A spraying drone carries its flight controller and radio receiver on a removable shelf above the power board.

- Datum: centre of the shelf's underside, x and y level.
- Rests on four M3 threaded pillars at x = ±45, y = ±45.
- Carries a controller 54 x 40 mm, 70 g, centred at x = -18, and a receiver 26 x 40 mm, 16 g, centred at x = 34. Both are centred on y = 0 and held by foam tape.
- Eight power leads, 4.2 mm thick, rise past the shelf at x = ±21.5 and ±32.5, y = ±29, and bend outward above it.
- Goes in from above, through an opening of 120 x 132 mm.
- Full thrust gives 24 m/s² with a full tank and 40 m/s² with an empty one; there is steady rotor vibration.
- Outdoor machine, inside a closed body.
- 400 a year.

The load is tiny, even with an empty tank: 0.086 kg x 40 m/s² is 3.4 N. The leads decide the shape. A full rectangle would need four holes, each large enough for a plug of 21 x 10.5 mm that carries two leads, and the plugs would have to be threaded through them. Open notches let the shelf drop in after the leads are plugged.

So the plate is an H. A bridge 46 mm wide takes the 40 mm modules with 3 mm to spare on each side. Two side strips, 12 mm wide and 102 mm long, reach the pillars. The notches are 78 mm wide, which leaves 3.9 mm between bridge and leads and 4.4 mm between strips and leads.

It is laser cut from 1.5 mm 5052-H32 sheet, flat, with no bends and no tooling, then tumbled and anodised. Inner corners are R6. The four holes are 3.4 mm, for M3 screws with some play for the pillars' positions.

The part in build123d (millimetres):

```python
"""Avionics plate."""

from math import acos, sin, tan
from build123d import *

BOARD_PITCH = 90
SHEET = 1.5
CUT = Mode.SUBTRACT


def outline(points, plane=Plane.XY, radius=0):
    """A closed sketch through points; a third number, or radius, rounds that corner."""
    spots, edges, ends = [Vector(p[0], p[1]) for p in points], [], []
    for k, p in enumerate(spots):
        r = points[k][2] if len(points[k]) > 2 else radius
        u, v = (spots[k - 1] - p).normalized(), (spots[(k + 1) % len(spots)] - p).normalized()
        half = acos(max(-1, min(1, u.dot(v)))) / 2
        ends.append((p + u * (r / tan(half)), p + v * (r / tan(half))) if r else (p, p))
        if r:
            edges.append(Edge.make_three_point_arc(ends[-1][0], p + (u + v).normalized() * (r / sin(half) - r), ends[-1][1]))
    edges += [Edge.make_line(a[1], b[0]) for a, b in zip(ends, ends[1:] + ends[:1]) if (a[1] - b[0]).length > 1e-6]
    return plane * Face(Wire(edges))


def quartered(quarter):
    half = [*quarter, *[(-x, y, r) for x, y, r in quarter[::-1]]]
    return half + [(-x, -y, r) for x, y, r in half]


def prism(points, z0, z1, mode=Mode.ADD, plane=Plane.XY, radius=0):
    extrude(outline(points, plane.offset(z0), radius), z1 - z0, dir=plane.z_dir, mode=mode)


def cylinder(d, a, b, end_d=None):
    a, b = Vector(a), Vector(b)
    place = Plane(a, z_dir=b - a)
    return Solid.make_cone(d / 2, end_d / 2, (b - a).length, place) if end_d else Solid.make_cylinder(d / 2, (b - a).length, place)


def holes(d, spots, z0, z1):
    add([cylinder(d, (x, y, z0), (x, y, z1)) for x, y in spots], mode=CUT)


def square_of(half):
    return [(x, y) for x in (-half, half) for y in (-half, half)]


half, waist = BOARD_PITCH / 2 + 6, BOARD_PITCH / 2 - 22
with BuildPart() as plate:
    prism(quartered(((half, half, 6), (half - 12, half, 5), (half - 12, waist, 6))), 0, SHEET)
    holes(3.4, square_of(BOARD_PITCH / 2), 0, SHEET)

result = plate.part
```
